On the roof of an underwater vehicle, a stainless valve block 50 mm wide and 200 mm long must stand with its underside 93 mm above the deck, so that hoses can pass beneath it and bend down gently from its left side. The datum is the centre of that underside. The block has two M6 threads at x = 17, y = ±57. The roof has M6 threads at x = 66, y = ±52, which must be reached from above with the block in place. With its valves and fittings the block weighs about 6 kg, and the boat's movement can triple that load. Everything is in sea water. There are two blocks on a vehicle, which makes 24 stands a year.

Hoses have to run under the block, so legs on both sides would be in the way. One folded Z does it: a top flange under the block, a single web to the right of it, and a foot that turns outwards. The foot's screws are then in the open, where a long key reaches them from above.

It is laser-cut from 3 mm 316 and bent twice. The flange supports the block's full width. The web stands 42 mm from the block's centre, so 6 kg at three times gravity bends it by 177 N × 42 mm = 7.4 N m. Over the 150 mm length that is 7,400 / (150 × 3² / 6) = 33 MPa.

The length takes in both pairs of screws, in 6.6 mm holes. The block is screwed on from below first, on the bench, and the two go onto the roof together.

The model, in CadQuery:

```python
"""Valve stand. A Z section under the block, whose underside is z = 0."""

import cadquery as cq
from cadquery.selectors import NearestToPointSelector

SIDES = (-1, 1)
CLEAR = {3: 3.4, 4: 4.5, 6: 6.6, 8: 9, 10: 11, 12: 13.5, 16: 17.5}
ROOF_Z = 635
BLOCK_Z = 728
BLOCK_W = 50
BLOCK_SCREWS = [(17, s * 57) for s in SIDES]
STAND_L, STAND_T, STAND_WEB, STAND_FOOT, STAND_SCREW = 150, 3, 42, 38, (66, 52)

STAND_RISE = BLOCK_Z - ROOF_Z

t = STAND_T
web_in, web_out = STAND_WEB - t / 2, STAND_WEB + t / 2
section = [
    (-BLOCK_W / 2, 0),
    (web_out, 0),
    (web_out, t - STAND_RISE),
    (STAND_WEB + STAND_FOOT, t - STAND_RISE),
    (STAND_WEB + STAND_FOOT, -STAND_RISE),
    (web_in, -STAND_RISE),
    (web_in, -t),
    (-BLOCK_W / 2, -t),
]

# Bends: inside radius t, outside radius 2 t
inside = NearestToPointSelector((web_in, 0, -t)) + NearestToPointSelector((web_out, 0, t - STAND_RISE))
outside = NearestToPointSelector((web_out, 0, 0)) + NearestToPointSelector((web_in, 0, -STAND_RISE))

stand = (
    cq.Workplane("XZ")
    .polyline(section)
    .close()
    .extrude(STAND_L / 2, both=True)
    .edges(inside)
    .fillet(t)
    .edges(outside)
    .fillet(2 * t)
    .faces(">Z")
    .workplane(origin=(0, 0, 0))
    .pushPoints(BLOCK_SCREWS + [(STAND_SCREW[0], s * STAND_SCREW[1]) for s in SIDES])
    .hole(CLEAR[6])
)

result = stand
```
